- Needed: 6,000 a year, for a motorcycle exhaust header.
- Job: lead gas at 850 °C and 0.5 bar from the head flange into the next tube section, and carry the pipe's weight and vibration.
- Datum: centre of the seam with that section; z runs into this part, against the gas.
- Seam: square to z, butt joint with a tube 57.15 mm outside, 53.95 mm bore.
- Flange seat: centre (143, 0, 23), a flat shoulder whose normal toward the head is (0.807, −0.174, −0.565). Round it is an oval socket, 57.65 x 58.8 mm and 1.5 mm deep.
- Three nuts lie round the flange, 49 mm from its axis. A socket 18 mm across outside on each reaches 47.5 mm out from the seat's plane, and the tube must leave it room.

The seat's normal lies 10° out of the plane that holds the two end centres. I could add a second bend, but at 10° it would be only 11 mm long and need its own clamping. Instead the tube stays in one plane, and its end is milled 10° off square to sit flat on the shoulder.

That leaves one bend of 125° and a straight. A radius of 64 mm is the largest that joins the two centres this way; a wider bend would start beyond the seam. The straight left after the cut is 51.5 mm on the centre line, so the bend begins 50.7 mm out from the seat, just past the ends of the nut sockets.

The tube is 304, 57.15 x 1.6 mm, to match the seam, bent over a mandrel because the radius is only 1.12 diameters. The price is a thin outside wall: 1.6 x 64 / 92.6 = 1.1 mm. Wrinkles on the inside have to be watched for.

CAD program (FreeCAD, mm):

```python
"""Inlet bend."""

import math

import FreeCAD as App
import Part
from FreeCAD import Vector

TUBE_D = 57.15
TUBE_R = TUBE_D / 2
WALL = 1.6
EDGE_BREAK = 0.3  # on the sawn tube end; the welds' raised beads are left off
TIGHT_BEND = 64
BEND_ANGLE = 125
STRAIGHT = 59
MITRE, MITRE_BACK = 10, 7.5  # the flange end is cut aslant, as the bender can't grip for a last slight bend


def swing(angle):
    """A point on the bend's centre line, in x and z: the tube runs along z and bends toward x."""
    a = math.radians(angle)
    return TIGHT_BEND * (1 - math.cos(a)), TIGHT_BEND * math.sin(a)


# The centre line of the tube, and the place where it ends
bend = math.radians(BEND_ANGLE)
dx, dz = math.sin(bend), math.cos(bend)
bend_x, bend_z = swing(BEND_ANGLE)
end_x, end_z = bend_x + STRAIGHT * dx, bend_z + STRAIGHT * dz

section = Part.makeFace(
    [Part.Wire(Part.makeCircle(r)) for r in (TUBE_R, TUBE_R - WALL)],
    "Part::FaceMakerBullseye",
)
pivot, axis = Vector(TIGHT_BEND, 0, 0), Vector(0, 1, 0)
curved = section.revolve(pivot, axis, BEND_ANGLE)
straight = section.rotated(pivot, axis, BEND_ANGLE).extrude(Vector(dx, 0, dz) * STRAIGHT)
tube = curved.fuse(straight)

sawn_edge = [
    e
    for e in tube.Edges
    if isinstance(e.Curve, Part.Circle)
    and e.Curve.Center.Length < 1e-6
    and abs(e.Curve.Radius - TUBE_R) < 1e-6
]
tube = tube.makeChamfer(EDGE_BREAK, sawn_edge)

mitre = math.radians(MITRE)
offcut = Part.makeCylinder(
    TUBE_D,
    TUBE_D,
    Vector(end_x - MITRE_BACK * dx, 0, end_z - MITRE_BACK * dz),
    Vector(math.cos(mitre) * dx, -math.sin(mitre), math.cos(mitre) * dz),
)

result = tube.cut(offcut)
Part.show(result)
```
